When a collet nut is tightened, something has to hold the spindle still. On this tool holder that is a part on each end of the spindle, which also throws coolant off before it reaches the seal. Distances are in mm from the holder's centre.

- Spindle end: M45 × 1 outside thread from 74.5 to the end face at 82.5.
- The collet nut, 40 across its thread, goes in and out through the middle.
- Bearing cover, standing still: round recess, 56 at its mouth from 75 to 76, behind that a gutter of 62, floor at 73; ribs beside it reach out to 79.
- A thin 50 spanner must reach it in front of those ribs.
- It must hold against 130 N m on the collet nut, yet come off for a seal change.
- The outer face lies at most 95 from the centre.
- Up to 6,000 rpm, in coolant and chips.
- 400 a year.

A spanner bears on this ring at every tool change, so it is turned from pre-hardened 42CrMo4 and nitrided for hard flats.

It is 55 mm across. In the 56 mm mouth of the cover's recess that leaves a 0.5 mm gap all round, with the gutter behind it, and its back stops 0.5 mm short of the floor, so coolant meets a narrow turning gap. A 2.5 mm lip seats on the spindle's end face and fixes its position. The lip's mouth is 40.5 mm, so the collet nut passes.

Two flats, 50 mm apart and 4.5 mm wide, lie between 79.25 and 83.75 mm, just in front of the ribs. The ring ends at 85 mm. It is tightened to 150 N m. A thread comes loose at less than its tightening torque, so removable thread lock gives the margin over the nut's 130.

The part in build123d (millimetres):

```python
"""Nose ring. Its lip seats on the spindle's end."""

from build123d import *

EDGE = 0.5  # corner radius of the cuts for the flats
RELIEF_W, RELIEF_DEEP = 2, 0.3  # groove where the thread ends at the lip
HEAD_L = 138
SEAL_FLOOR, LIP_T, LABYRINTH = 3, 1, 0.5
NOSE_Y, NOSE_D, NOSE_MOUTH, NOSE_EDGE = 85, 55, 40.5, 0.8
NOSE_THREAD = 45
NOSE_LIP = 2.5
NOSE_BACK, SPINDLE_END = HEAD_L / 2 + SEAL_FLOOR + LIP_T + LABYRINTH, NOSE_Y - NOSE_LIP
FLATS = 50
FLAT_W = 4.5
FLAT_Y = 81.5


def section(*corners):
    """Half section of a turned piece from (diameter, z) or (diameter, z, chamfer), as (radius, z)."""
    points, out = [Vector(c[0] / 2, c[1]) for c in corners], []
    for k, (p, c) in enumerate(zip(points, corners)):
        sides = (points[k - 1], points[(k + 1) % len(points)])
        out += [p + (q - p).normalized() * c[2] for q in sides] if len(c) > 2 else [p]
    return [(p.X, p.Y) for p in out]


def groove(d, z, width, deep):
    """Corners of a groove in diameter d that runs from z to z + width; deep < 0 in a bore."""
    return [(d, z), (d - 2 * deep, z), (d - 2 * deep, z + width), (d, z + width)]


with BuildPart() as ring:
    with BuildSketch(Plane.XZ):
        Polygon(*section((NOSE_THREAD, NOSE_BACK), (NOSE_D, NOSE_BACK, 0.2), (NOSE_D, NOSE_Y, NOSE_EDGE), (NOSE_MOUTH, NOSE_Y, NOSE_EDGE), (NOSE_MOUTH, SPINDLE_END),
                         *groove(NOSE_THREAD, SPINDLE_END, -RELIEF_W, -RELIEF_DEEP)[1:]), align=None)
    revolve(axis=Axis.Z)
    with BuildSketch(Plane.XZ), Locations(*[(s * (FLATS + NOSE_D) / 2, FLAT_Y) for s in (-1, 1)]):
        RectangleRounded(NOSE_D, FLAT_W, EDGE)
    extrude(amount=NOSE_D, both=True, mode=Mode.SUBTRACT)

result = ring.part
```
